Loose leads lie round the rear of a motor's rotor, and this part must keep them from ever touching it. Measure forward from the bearing wall that it stands on, which has three M3 threads on a 54 mm circle, 120° apart. The rotor, 41.8 mm across, ends 31.75 mm from the wall; slot insulation ends at 30 mm. Between 16 and 28 mm the winding and its switches leave a bore of 46.5 mm. Nearer the wall, 1.6 mm leads circle at a radius of 23 mm or more. During assembly a 32 mm bearing must pass through the middle. Nothing loads it but the springiness of the leads. Air and winding beside it reach about 150 °C. The build rate is 1,000 a year.

A thin insulating tube on a foot answers this. PPS with 40% glass stands the heat, and moulding gives tube and screw ears in one shot.

The tube is 29.5 mm long: 0.5 mm short of the slot insulation and 2.25 mm short of the rotor, so little room is left for a lead to slip past. It is 44 mm outside at the mouth and 44.7 mm at the foot, with 0.7° of draft inside and out, so the 2 mm wall stays even and the core draws from the foot. That leaves about 1 mm to the switches, and the 40 mm bore lets the bearing through.

Three ears, 10 mm wide and 2.5 mm thick, take the screws. The root and the outer edge of the mouth are rounded to 0.67 mm, so a lead pressed on the mouth from outside meets no sharp corner.

The part in build123d (millimetres):

```python
"""Lead guard. It stands on the bearing wall and reaches into the end turns, up to the cuffs of the slots."""

import math
from build123d import *

CLEARANCE = {2.5: 2.9, 3: 3.4, 4: 4.5, 5: 5.5}
FLANGE_T = 11.5
HOUSING_L = 138
SEAM = FLANGE_T + HOUSING_L
SPIGOT_L = 5.5
LAMINATION_T, LAMINATIONS, STACK_AT = 0.5, 152, 35.5
STACK_L = LAMINATIONS * LAMINATION_T
STACK_END = STACK_AT + STACK_L
CUFF = 2.5
WALL_AT = SEAM - SPIGOT_L
GUARD_D, GUARD_WALL, GUARD_DRAFT = 44, 2, 0.7  # at its mouth; it shuts the leads off from the rotor
GUARD_L = WALL_AT - STACK_END - CUFF - 0.5
GUARD_FOOT_R = GUARD_D / 2 + GUARD_L * math.tan(math.radians(GUARD_DRAFT))
GUARD_EAR_W = 10
GUARD_EAR_T = 2.5
GUARD_SCREW_CIRCLE = 54
ON_FLOOR = (Align.CENTER, Align.CENTER, Align.MIN)


def ring_edges(part, diameter, z):
    """The circular edges of that diameter about the piece's axis, at that height."""
    return part.edges().filter_by(GeomType.CIRCLE).filter_by(lambda e: abs(2 * e.radius - diameter) < 1e-4 and (e.arc_center - Vector(0, 0, z)).length < 1e-4)


with BuildPart() as guard:
    with BuildSketch() as foot:
        Circle(GUARD_FOOT_R + GUARD_WALL)
        with PolarLocations(GUARD_SCREW_CIRCLE / 4, 3):
            SlotCenterToCenter(GUARD_SCREW_CIRCLE / 2, GUARD_EAR_W)
        fillet(foot.vertices().filter_by(lambda v: abs(math.hypot(v.X, v.Y) - GUARD_FOOT_R - GUARD_WALL) < 1e-4), GUARD_WALL)
    extrude(amount=GUARD_EAR_T)
    Cone(GUARD_FOOT_R, GUARD_D / 2, GUARD_L, align=ON_FLOOR)
    Cone(GUARD_FOOT_R - GUARD_WALL, GUARD_D / 2 - GUARD_WALL, GUARD_L, align=ON_FLOOR, mode=Mode.SUBTRACT)
    root = 2 * (GUARD_FOOT_R - GUARD_EAR_T * math.tan(math.radians(GUARD_DRAFT)))
    fillet(ring_edges(guard, GUARD_D, GUARD_L) + ring_edges(guard, root, GUARD_EAR_T), GUARD_WALL / 3)
    with PolarLocations(GUARD_SCREW_CIRCLE / 2, 3):
        Hole(CLEARANCE[3] / 2)

result = guard.part
```
